The foot carries a 2.9 kg pyrometer on a furnace bracket. Take the centre of the instrument's mounting pad as datum. The pad is flat, 40 mm square, with four M4 tapped holes on a 26 mm square.

The bracket's flat face runs away from the pad toward the furnace at 17° to the line of sight. Its two M6 screws, 40 apart across the line of sight, come up from below. Their midpoint is 118.6 mm from the pad's face and 15 mm toward the furnace.

A push of 100 N may come from any side, up to 98 mm beyond the pad's face. A cable plug 14 mm thick runs parallel to the foot, 44 mm behind the datum; stay clear of it. Each flank carries an oval plate, 47 × 23 × 0.8. Surroundings reach 180 °C. Yearly need: 1,000.

At 1,000 a year a gravity die casting in A356 saves milling most of a block away. The die parts along the middle of the web, so both flanks draw with 2° of draft. Inside corners get 2 mm fillets.

An 8 mm web joins a 7 mm top plate to a base 72 mm wide. The wide base resists sideways tipping. The web widens toward the base as the moment grows, and from 72 mm down a 6 mm rib on each flank takes over. The worst section lies where the ribs begin: 100 N × 170 mm over 36.6 × 8²/6 gives 44 MPa in the plain web and about 50 at the ribs' low start, against roughly 80 at yield.

The pad's face, screw seats and sole are cast with stock and milled, which sets the 17° accurately. The base is thick enough for M6 threads about 16 mm long. Shallow rimmed recesses locate the oval plates. Paint covers the rest.

The model, in CadQuery:

```python
"""Foot, lying on its side: origin at the datum, X down from the pad's face, Y toward the furnace, parting on XY."""

from math import cos, radians, sin, tan
import cadquery as cq

PAD_L = 40
PAD_W = 40
PAD_R = 3
PAD_HOLES = 26, 26  # four M4
PLATE_T, WEB_T, WEB_REAR, WEB_FRONT, WAIST_X, WAIST_R, FLARE = 7, 8, -11.5, 17, 28, 120, 10.5
SOLE_X, SOLE_TILT, BASE_Y, BASE_W, BASE_ROOT, BASE_EDGE = 114, 17, (-12.5, 36), 72, 23, 12.5
BASE_M, BASE_HOLE_Y, BASE_SPAN = 6, 15, 40
RIB_X, RIB_Y, RIB_T, RIB_H = 72, 3, 6, 31
OVAL, OVAL_AT, OVAL_RIM, OVAL_H, INSET_T = (47, 23), (37, 3), 2.2, 1.5, 0.8
DRAFT, CAST_R, STOCK, SEAT_Z = 2, 2, 1.8, 8


def sole(y):
    return SOLE_X + y * tan(radians(SOLE_TILT))


SOLE = cq.Plane(
    origin=(sole(BASE_HOLE_Y), BASE_HOLE_Y, 0),
    xDir=(0, 0, 1),
    normal=(cos(radians(SOLE_TILT)), -sin(radians(SOLE_TILT)), 0),
)


def make_foot_casting():
    """The foot as cast, with stock on the pad's face, the screw seats and the sole."""
    top, web, (rear, front) = BASE_W / 2, WEB_T / 2, BASE_Y
    inner, outer, end = BASE_ROOT + 1, STOCK + top * tan(radians(DRAFT)), sole(WEB_FRONT) - 5

    back = cq.Plane(
        origin=(SOLE_X - BASE_ROOT, 0, 0),
        normal=(top, -top * tan(radians(SOLE_TILT)), BASE_EDGE - BASE_ROOT),
    )
    base = (
        cq.Workplane("XY")
        .polyline([
            (sole(rear) - inner, rear),
            (sole(rear) + outer, rear),
            (sole(front) + outer, front),
            (sole(front) - inner, front),
        ])
        .close()
        .extrude(top, taper=DRAFT)
        .cut(cq.Workplane(back).rect(200, 200).extrude(-50))
        .edges("not <Z")
        .fillet(1)
    )

    plate = (
        cq.Workplane("XY")
        .center(PLATE_T / 2, 0)
        .rect(PLATE_T + 2 * STOCK, PAD_L)
        .extrude(PAD_W / 2, taper=DRAFT)
        .edges("|X and >Z")
        .fillet(PAD_R)
    )

    crest = cq.Plane(
        origin=(RIB_X, 0, web),
        normal=(web - RIB_H, 0, sole(RIB_Y) - BASE_EDGE - RIB_X),
    )
    rib = (
        cq.Workplane("XY")
        .center(0, RIB_Y)
        .rect(sole(RIB_Y) - BASE_EDGE + 2, RIB_T, centered=(False, True))
        .extrude(top, taper=DRAFT)
        .cut(cq.Workplane(crest).rect(200, 200).extrude(100))
    )

    # web
    waist = WAIST_R * tan(radians(FLARE / 2))
    casting = (
        cq.Workplane("XY")
        .moveTo(PLATE_T / 2, WEB_REAR)
        .lineTo(sole(WEB_REAR) - 5, WEB_REAR)
        .lineTo(end, WEB_FRONT + (end - WAIST_X) * tan(radians(FLARE)))
        .lineTo(WAIST_X + waist * cos(radians(FLARE)), WEB_FRONT + waist * sin(radians(FLARE)))
        .tangentArcPoint((WAIST_X - waist, WEB_FRONT), relative=False)
        .lineTo(PLATE_T / 2, WEB_FRONT)
        .close()
        .extrude(web, taper=DRAFT)
        .union(plate)
        .union(base)
        .union(rib)
    )

    # inner corners: web to plate, web to rib and base, rib to base
    corners = (
        cq.selectors.BoxSelector((PLATE_T, -PAD_L / 2, 1), (PLATE_T + 2 * STOCK, PAD_L / 2, web + 1))
        + cq.selectors.BoxSelector((RIB_X - 0.5, rear, 1), (SOLE_X, front, web + 1))
        + cq.selectors.BoxSelector(
            (SOLE_X - BASE_ROOT, RIB_Y - RIB_T / 2, web + 1), (SOLE_X, RIB_Y + RIB_T / 2, RIB_H + 1)
        )
    )
    casting = casting.edges(corners).fillet(CAST_R)

    # oval rim
    rim = (
        cq.Workplane("XY", origin=(*OVAL_AT, web))
        .ellipse(OVAL[0] / 2 + OVAL_RIM, OVAL[1] / 2 + OVAL_RIM)
        .workplane(offset=OVAL_H)
        .ellipse(OVAL[0] / 2 + OVAL_RIM - 0.2, OVAL[1] / 2 + OVAL_RIM - 0.2)
        .loft()
    )
    inset = (
        cq.Workplane("XY", origin=(*OVAL_AT, web + OVAL_H - INSET_T))
        .ellipse(OVAL[0] / 2 + 0.3, OVAL[1] / 2 + 0.3)
        .extrude(INSET_T)
    )
    return casting.union(rim).cut(inset).mirror("XY", union=True)  # far side


# machined pad face and sole
p = (
    make_foot_casting()
    .cut(cq.Workplane("YZ").rect(200, 200).extrude(-20))
    .cut(cq.Workplane(SOLE).rect(200, 200).extrude(20))
)

# screw seats
p = p.cut(
    cq.Workplane("YZ", origin=(PLATE_T, 0, 0))
    .rarray(1, 2 * SEAT_Z + PAD_W, 1, 2)
    .rect(2 * PAD_L, PAD_W)
    .extrude(2 * STOCK)
)
p = p.cut(cq.Workplane("YZ").rarray(*PAD_HOLES, 2, 2).circle(4.5 / 2).extrude(PLATE_T))

# M6 for the furnace's bracket
p = p.cut(cq.Workplane(SOLE).rarray(BASE_SPAN, 1, 2, 1).circle(BASE_M / 2).extrude(-BASE_ROOT))

result = p
```
